- Upright plate that holds a plotter's pen motor and sets its height over a range of 19.
- Datum: the motor's axis at its highest setting, 97.5 above the table; x along the bed, y up.
- The NEMA 17 motor sits on the rear face: pilot 22 x 2, four M3 on a 31 square, shaft forward.
- A pen arm turns on that shaft, as close as 2.3 in front of the plate.
- The front face slides on a block, 43.5 wide with its top at y = -47.5, with three fixed pins: an M6 clamp stud at (-6, -65.5), a 10-32 lock screw at (15.5, -71.5) and a 5 mm dowel at (15.5, -52).
- The plate must stay upright as it moves and must never touch the table.
- The user needs to read the height.
- The motor gives 0.14 N m at most; motor and arm weigh about 0.3 kg.
- 400 a year.

The arm passes close in front, so nothing may stand out there. The M3 screws go in from the front, in countersinks 7 mm across. These are 1.8 mm deep, and the plate is milled from 6.35 mm 6061, so 4.5 mm is left under the heads.

Two upright slots give the travel. One, 6.1 mm wide, passes the stud. The other, 5.1 mm wide, takes both dowel and lock screw. These two lie 19.5 mm apart in one slot and, with the stud, keep the plate upright.

At the lowest setting the axis is 78.5 mm above the table. The plate reaches 77.5 mm below the axis, which leaves 1 mm.

The pilot's hole is lengthened downward by 6.35 mm to serve a second set of motor holes. A 13-mark scale at the front face's edge shows the height: its marks meet the block's top and are read from above. On the rear face they couldn't be read properly, as the block is as wide as the plate and would be hidden behind it, 6.35 mm from the marks. The top edge has a shallow scallop.

CAD program (CadQuery, mm):

```python
"""Motor support. Front face on z = 0, z to the rear; origin on the motor's axis."""

import cadquery as cq

M3_CLEAR = 3.4
M3_SINK = 7
EDGE = 0.4  # broken edges
TICK = 0.15
AXIS_Z = 97.5  # motor's axis above the table, at its highest setting
REAR_SLOT_Z = 32
MOTOR_PITCH = 31
PILOT_BORE = 22.1
SUPPORT_W, SUPPORT_T, SUPPORT_UP, SUPPORT_DOWN = 43.5, 6.35, 21.5, 77.5
SCALLOP_W, SCALLOP_H = 27, 5.5
SECOND_HOLES, MOTOR_TRAVEL = 6.35, 19
STUD_X, LOCK_X = -6, 15.5  # from the motor's axis
LOCK_Z, DOWEL_Z = 26, 45.5
LOCK_SLOT_W, CLAMP_SLOT_W = 5.1, 6.1
HEIGHT_TICKS, HEIGHT_TICK_L = 13, (2, 4)
SLIDER_TOP = 50


def grid(across, up, x=0, y=0):
    """The corners of a screw pattern about (x, y)."""
    return [(x + i * across / 2, y + j * up / 2) for i, j in ((-1, -1), (1, -1), (1, 1), (-1, 1))]


MOTOR_HOLES = grid(MOTOR_PITCH, MOTOR_PITCH)
SUPPORT_HOLES = MOTOR_HOLES + grid(MOTOR_PITCH, MOTOR_PITCH, 0, -SECOND_HOLES)
HEIGHT_MARKS = [(k * MOTOR_TRAVEL / (HEIGHT_TICKS - 1) + SLIDER_TOP - AXIS_Z, HEIGHT_TICK_L[k % 6 == 0]) for k in range(HEIGHT_TICKS)]


def plate(thickness, *corners):
    """A plate through corners (x, y, radius)."""
    body = cq.Workplane("XY").polyline([c[:2] for c in corners]).close().extrude(thickness)
    for x, y, radius in corners:
        if radius:
            body = body.edges("|Z").edges(cq.selectors.NearestToPointSelector((x, y, thickness / 2))).fillet(radius)
    return body


def slot(start, end, width):
    """A round-ended upright slot between two centres, through the support."""
    return (
        cq.Workplane("XY")
        .center((start[0] + end[0]) / 2, (start[1] + end[1]) / 2)
        .slot2D(abs(end[1] - start[1]) + width, width, 90)
        .extrude(SUPPORT_T)
    )


def tick(start, length):
    """The groove of one scale mark, along x from start."""
    return cq.Workplane("YZ", origin=start).polyline([(-TICK, 0), (TICK, 0), (0, TICK)]).close().extrude(length)


def support_slots():
    """Centres and widths of the slots for the motor's pilot, the clamp's stud, and the lock screw with its dowel."""
    stud = REAR_SLOT_Z - AXIS_Z
    return [((0, -SECOND_HOLES), (0, 0), PILOT_BORE),
            ((STUD_X, stud), (STUD_X, stud + MOTOR_TRAVEL), CLAMP_SLOT_W),
            ((LOCK_X, LOCK_Z - AXIS_Z), (LOCK_X, DOWEL_Z - AXIS_Z + MOTOR_TRAVEL), LOCK_SLOT_W)]


half = SUPPORT_W / 2
support = plate(SUPPORT_T, (-half, -SUPPORT_DOWN, 4), (half, -SUPPORT_DOWN, 4), (half, SUPPORT_UP, 3), (SCALLOP_W / 2, SUPPORT_UP, 8),
                (0, SUPPORT_UP - SCALLOP_H, 18), (-SCALLOP_W / 2, SUPPORT_UP, 8), (-half, SUPPORT_UP, 3))
support = support.faces("<Z or >Z").edges().chamfer(EDGE)
for start, end, width in support_slots():
    support = support.cut(slot(start, end, width))

# two NEMA 17 patterns; the heads lie below the face, over which the pen arm swings
support = (
    support.faces("<Z")
    .workplane(origin=(0, 0, 0))
    .pushPoints([(x, -y) for x, y in SUPPORT_HOLES])  # y points down, seen from the front
    .cskHole(M3_CLEAR, M3_SINK, 90)
)
for y, length in HEIGHT_MARKS:  # on the front face, where they meet the block's top
    support = support.cut(tick((-half, y, 0), length))

result = support
```
